We need the stay that joins the rear of a lower guard rail to the hull of an underwater vehicle. Put the origin on the rail's axis. The rail is a 13 mm aluminium tube with a 1.6 mm wall, and has a level 7.6 mm hole facing inboard. The hull's socket is 7.6 mm wide at its floor and 7.9 mm at its mouth. It stands upright 60 mm inboard, with its mouth 31.5 mm above the origin and its floor at 46.5 mm. A lug 4 mm thick, bored 7.7 mm, slides over the stay, lies against the mouth from below and is welded there. When the vehicle is set down on one side, the rail pushes this stay up with 65 N, or with 104 N if all the weight is on the rail's rear foot. Sea water, scrapes and knocks are normal. 2,000 a year.

The stay is an 8.5 mm rod with one right-angle bend. It is 6061-T6, like metal for welding to the rail, and one bend is quick work.

The upright leg stands 60 mm from the load, so it bends with 65 x 60 = 3,900 N mm. Over the rod's 60.3 mm³ that is 65 MPa. The lug's weld sits just there, and welded 6061 keeps about 115 MPa, so it holds. With all the weight on the rear foot, 104 N gives 103 MPa, and it still holds. A 7.5 mm rod, the thickest that the holes in the brief admit, would reach 151 MPa, which is 36 MPa too much, and might bend for good. So the designers of the rail, the lug and the hull are asked to widen this stay's holes by 1 mm: the rail's to 8.6 mm, the lug's to 8.7 mm and the socket to 8.6 mm at its floor and 8.9 mm at its mouth. The bend stretches the rod's skin by 16%, so it is bent in the softer T4 temper and then aged to T6.

The bend's radius is 26 mm, three times the rod. The upright leg is then straight from 26 mm, just below the lug, which starts at 27.5 mm. A wider bend would soon foul the lug.

The rod starts 4.5 mm from the rail's axis, 0.4 mm inside the tube's bore, and ends 0.5 mm short of the socket's floor. Level with the rod's top and bottom the tube's outside lies only 4.9 mm out, so from 5 mm it would stop short of the wall there. A 0.5 mm chamfer helps it into the socket.

The model, in FreeCAD:

```python
"""Short stay."""

import math
import FreeCAD as App
import Part
from FreeCAD import Vector

ARM_D = 8.5
ARM_START = 4.5  # meets the rail's wall all round
ARMS = {"head": (53, 83, 58, 20), "long": (64, 74, 50, 0), "short": (60, 46, 26, 0)}


def bent(corners, d):
    """Rod along (point, radius of the bend there)."""
    pieces = []
    last = corners[0][0]
    for (a, _), (b, r), (c, _) in zip(corners, corners[1:], corners[2:]):
        into, out = (b - a).normalize(), (c - b).normalize()
        turn = into.getAngle(out)
        lead = r * math.tan(turn / 2)
        start = b - into * lead
        pieces.append(Part.makeCylinder(d / 2, (start - last).Length, last, into))
        axis = into.cross(out).normalize()
        centre = start + axis.cross(into) * r
        disc = Part.Face(Part.Wire(Part.Circle(start, into, d / 2).toShape()))
        pieces.append(disc.revolve(centre, axis, math.degrees(turn)))
        last = b + out * lead
    rest = corners[-1][0] - last
    pieces.append(Part.makeCylinder(d / 2, rest.Length, last, rest))
    return pieces[0].multiFuse(pieces[1:]).removeSplitter()


def arm_way(angle):
    return Vector(math.cos(math.radians(angle)), 0, math.sin(math.radians(angle)))


def arm_corners(kind):
    reach, rise, r, angle = ARMS[kind]
    way = arm_way(angle)
    return [(way * ARM_START, 0), (way * (reach / way.x), r), (Vector(reach, 0, rise), 0)]


kind = "short"

arm = bent(arm_corners(kind), ARM_D)
top = max(arm.Edges, key=lambda e: e.CenterOfMass.z)
arm = arm.makeChamfer(0.5, [top])

result = arm
Part.show(result)
```
